The connector plate on the back of a robot's base comes off whenever a socket or the battery box is changed. It needs a seal against splashes that goes back in the same place each time.

All sizes are centred on the plate:

- The plate is flat steel, 92 × 120 mm and 3 mm thick. Four M4 screws at 82 × 110 mm pull it metal to metal onto the base.
- The base has an opening of 72 × 100 mm with 8 mm corners. Round it runs a recess of 82 × 110 mm with 13 mm corners, 1 mm deep, for your part.
- Nothing may stand into the opening, because sockets and cables pass close to its edge.

We build 100 bases a year.

Plate and base meet metal to metal, so the recess alone decides the squeeze. Foam 1.5 mm thick in a 1 mm recess is pressed by a third, however hard the screws are pulled. Closed-cell foam keeps water out at that low pressure and recovers when the plate comes off.

The ring measures 81 × 109 mm outside, half a millimetre clear of the recess on every side, so it drops in without buckling. Inside it is 74 × 102 mm, 1 mm back from the opening on every side when the ring lies centred. The outer corners have a radius of 12.5 mm and the inner ones 9 mm about the same centres, which keeps the band 3.5 mm wide all the way round.

An inside flush with the opening wouldn't keep it clear: the ring can slip by its half millimetre of play, and would then stand up to 0.5 mm into the opening, plus the little that squeezed foam bulges. Set back by 1 mm, its edge stays at least 0.5 mm outside the opening before the squeeze. With a Poisson's ratio of about 0.3, a 3.5 mm band pressed by a third bulges less than 0.2 mm a side, so the opening stays clear.

The screws stand outside the recess, so the ring needs no holes and has no leak path along a thread. It is cut by laser from sheet.

CAD program (build123d, mm):

```python
"""Connector gasket."""

import math
from build123d import *

FOAM_T = 1.5
PANEL_W = 92
PANEL_H = 120


def outline(points):
    """A sketch through (x, y) or (x, y, corner radius)."""
    spots, runs, edges = [Vector(p[0], p[1]) for p in points], [], []
    for k, p in enumerate(points):
        here = spots[k]
        if len(p) < 3 or not p[2]:
            runs.append((here, here))
            continue
        a, b = (spots[k - 1] - here).normalized(), (spots[(k + 1) % len(spots)] - here).normalized()
        half = math.acos(a.dot(b)) / 2
        runs.append((here + a * (p[2] / math.tan(half)), here + (a + b).normalized() * (p[2] / math.sin(half) - p[2]), here + b * (p[2] / math.tan(half))))
    for run, after in zip(runs, runs[1:] + runs[:1]):
        if len(run) == 3:
            edges.append(Edge.make_three_point_arc(*run))
        if (after[0] - run[-1]).length > 1e-6:
            edges.append(Edge.make_line(run[-1], after[0]))
    face = Face(Wire(edges))
    return face if face.normal_at().Z > 0 else outline(points[::-1])


def oblong(w, h, r=0, at=(0, 0)):
    return outline([(at[0] + i * w / 2, at[1] + j * h / 2, r) for i, j in ((-1, -1), (1, -1), (1, 1), (-1, 1))])


CUT = Mode.SUBTRACT


def prism(sketch, z0, z1, plane=Plane.XY, mode=Mode.ADD):
    extrude(plane.offset(z0) * sketch, z1 - z0, dir=plane.z_dir, mode=mode)


w = PANEL_W
h = PANEL_H

with BuildPart() as gasket:
    prism(oblong(w - 11, h - 11, 12.5), 0, FOAM_T)
    prism(oblong(w - 18, h - 18, 9), 0, FOAM_T, mode=CUT)  # 1 mm back from the opening, for the ring's play and the foam's bulge

result = gasket.part
```
